- Carries the switch that gives a printer's bed its zero, and stops the bed at the rear.
- Datum: the rear plate's inner face, the left guide rod's axis and the table.
- Rod: 8 mm, 49.5 mm up. A 15 mm bush slides on it; its rear end must stop 25 mm ahead of the plate.
- Rear plate: 3 mm, M3 holes 19 mm inboard, 15 and 35 mm up.
- Switch: 6.4 mm thick, under the rod, with M2 holes 9.5 mm apart about a height of 35 mm. Its lever switches 9.1 mm from the holes' line and bottoms at 8.3 mm.
- The same bush end works the lever. The setting must be adjustable.
- The stalled motor pushes with 47 N.
- The carriage passes 55.5 mm up.
- Two thin wires need strain relief. 300 a year.

One piece does both jobs, so that stop and switch cannot drift apart.

It is an angle in printed PETG. A 6 mm base lies on the rear plate, and a 6 mm web reaches 25 mm forward beside the rod. The web's nose is the stop. It meets the bush's end face on one side of the rod, and a 4.5 mm radius clears the rod by 0.5 mm. Printed on its base, the piece takes the 47 N mainly as pressure between layers, which they bear best.

The switch lies flat on the web with its holes 16.3 mm ahead of the plate. At the stop the lever stands at 8.7 mm: it has switched 0.4 mm earlier and has 0.4 mm left before it bottoms. Slots allow 1.2 mm of setting each way.

Hexagonal pockets keep the M3 nuts from turning. A 4.5 mm eye low in the web takes the wires and a tie. The top, at 52 mm, clears the carriage by 3.5 mm.

The model, in CadQuery:

```python
"""Switch holder. From its screws and the rear plate's inner face. The switch is set in slots on the web, whose nose stops the rear bush."""

import math

import cadquery as cq

M3_HOLE = 3.4
REAR_Y = 130
BASE_Z = 25  # middle height between the rear plate's two screw holes
ROD_D = 8
Y_ROD_X, Y_ROD_Z = 85, 49.5
SPARE_X, SPARE_PITCH = (35, 66), 20  # holes for accessories
SPARE_Z = (BASE_Z - SPARE_PITCH / 2, BASE_Z + SPARE_PITCH / 2)
CARRIAGE_Y = -38  # where it stands
BUSH_L = 24
BUSH_Y = 35
PRINTED_POCKET_W = 5.7
SWITCH_T = 6.4
SWITCH_HOLES = 9.5
SWITCH_PRESSED = 8.7  # the lever over the holes at the rear stop; it switches at 9.1 and bottoms at 8.3
SWITCH_SETTING = 1.2  # each way, in the holder's slots
SWITCH_Z = 35  # it stands under the left rod
HOME = 96  # carriage travel to the rear stop
REAR_STOP_Y = CARRIAGE_Y + HOME + BUSH_Y + BUSH_L / 2
SWITCH_Y = REAR_STOP_Y + SWITCH_PRESSED  # the same end of the rear bush presses the lever and meets the stop
HOLDER_X = -SPARE_X[1]
HOLDER_T, HOLDER_WEB, HOLDER_Z, HOLDER_EDGE, M2_HOLE = 4, 6, (7, 23, 41, 52), 5.5, 2.4
HOLDER_CHIN, HOLDER_ROD_GAP = 5, 0.5
EYE_Y, EYE_Z, EYE_D = 116, 13, 4.5  # the holder's eye, which takes the wires' pull
SIDES = (-1, 1)

bottom, chin, base_top, top = HOLDER_Z
rod_x, stop_y = -Y_ROD_X - HOLDER_X, REAR_STOP_Y - REAR_Y
web_x = rod_x + SWITCH_T / 2

base = (
    cq.Workplane("XZ")
    .polyline([(web_x, bottom), (HOLDER_EDGE, bottom), (HOLDER_EDGE, base_top), (web_x + HOLDER_WEB, top), (web_x, top)])
    .close()
    .extrude(HOLDER_WEB)
    .edges("|Y and >X")
    .fillet(3)
)
screw_holes = cq.Workplane("XZ").pushPoints([(0, z) for z in SPARE_Z]).circle(M3_HOLE / 2).extrude(HOLDER_WEB)

web = (
    cq.Workplane("YZ", origin=(web_x, 0, 0))
    .polyline([(0, top), (stop_y, top), (stop_y, chin), (stop_y + HOLDER_CHIN, bottom), (0, bottom)])
    .close()
    .extrude(HOLDER_WEB)
    .edges("|X and (not >Y) and (not >Z)")
    .fillet(3)
)
web_holes = (
    cq.Workplane("YZ", origin=(web_x, 0, 0))
    .pushPoints([(SWITCH_Y - REAR_Y, SWITCH_Z + s * SWITCH_HOLES / 2) for s in SIDES])
    .slot2D(2 * SWITCH_SETTING + M2_HOLE, M2_HOLE)
    .pushPoints([(EYE_Y - REAR_Y, EYE_Z)])
    .circle(EYE_D / 2)
    .extrude(HOLDER_WEB)
)

rod = cq.Workplane("XZ").center(rod_x, Y_ROD_Z).circle(ROD_D / 2 + HOLDER_ROD_GAP).extrude(-stop_y)

flat = PRINTED_POCKET_W / 2
half_side = flat / math.sqrt(3)
hexagon = [
    (0, 2 * half_side),
    (flat, half_side),
    (flat, -half_side),
    (0, -2 * half_side),
    (-flat, -half_side),
    (-flat, half_side),
    (0, 2 * half_side),
]
pockets = (
    cq.Workplane("XZ", origin=(0, -HOLDER_T, 0))
    .placeSketch(cq.Sketch().push([(0, z) for z in SPARE_Z]).polygon(hexagon))  # keeps the nut from turning
    .extrude(HOLDER_WEB - HOLDER_T)
)

result = base.union(web).cut(screw_holes).cut(web_holes).cut(rod).cut(pockets)
```
